A turning rack holds at least 35 sample tubes of 13 mm and two bottles of 28 mm upright in two equal discs, one above the other, which makes 300 discs a year. Each disc fits over a column neck 34 mm across at its centre, and is screwed with M4 to three posts, 11 mm across, at a radius of 66 mm and at 90, 210 and 330°; a tank wall stands 94 mm from the axis, and a sampling needle can come down at any radius from 50 to 80 mm. The tubes stand on a separate floor, but when the rack is lifted by its middle, the upper disc carries 11 N through the posts. Water and dilute reagents drip on it, and users must see which side faces the key at 90°.

The disc locates tubes and hardly carries them, so 5 mm acetal sheet is enough, and it stands the drips. A laser cuts the outline and every hole in one go.

At 176 mm across it clears the tank wall by 6 mm. Holes of 14 mm give the tubes 1 mm of play: 27 on a radius of 77 mm and 14 on 55 mm, 41 in all. Neighbours in the outer ring keep 3.9 mm between them, and 4 mm remains to the rim. The two 30 mm bottle holes lie at a radius of 53 mm, where they replace four inner places; the thinnest web, 2 mm, is between them and the outer ring.

The centre hole is 34.3 mm, and the posts' screws pass 4.5 mm holes. A small notch in the rim at 90° marks the key's side.

The model, in CadQuery:

```python
"""Rack disc. Forty-one places for 13 mm tubes and two for standards."""

import math
import cadquery as cq

RACK_D = 176
DISC_T = 5
TUBE_HOLE, OUTER_RING_R, OUTER_HOLES, INNER_RING_R, INNER_PLACES = 14, 77, 27, 55, 18
VIAL_HOLE, VIAL_R, VIAL_ANGLES = 30, 53, (230, 270)
RACK_POST_R = 66
RACK_POST_ANGLE = 90
COLUMN_NECK = 34
INDEX_MARK = 2
CLEAR = {3: 3.4, 4: 4.5, 5: 5.5, 6: 6.6}


def polar(radius, angle):
    return radius * math.cos(math.radians(angle)), radius * math.sin(math.radians(angle))


RACK_POSTS = [polar(RACK_POST_R, RACK_POST_ANGLE + 120 * k) for k in range(3)]

inner = [RACK_POST_ANGLE + (k + 0.5) * 360 / INNER_PLACES for k in range(INNER_PLACES)]
disc = (
    cq.Workplane("XY")
    .circle(RACK_D / 2)
    .circle(COLUMN_NECK / 2 + 0.15)
    .polarArray(OUTER_RING_R, RACK_POST_ANGLE + 180 / OUTER_HOLES, 360, OUTER_HOLES)
    .circle(TUBE_HOLE / 2)
    .pushPoints([polar(INNER_RING_R, a) for a in inner if all(abs(a - vial) > 15 for vial in VIAL_ANGLES)])
    .circle(TUBE_HOLE / 2)
    .pushPoints([polar(VIAL_R, a) for a in VIAL_ANGLES])
    .circle(VIAL_HOLE / 2)
    .pushPoints(RACK_POSTS)
    .circle(CLEAR[4] / 2)
    .extrude(DISC_T)
    .pushPoints([polar(RACK_D / 2, RACK_POST_ANGLE)])  # marks the key's side
    .polygon(4, 2 * INDEX_MARK)
    .cutBlind(DISC_T)
)

result = disc
```
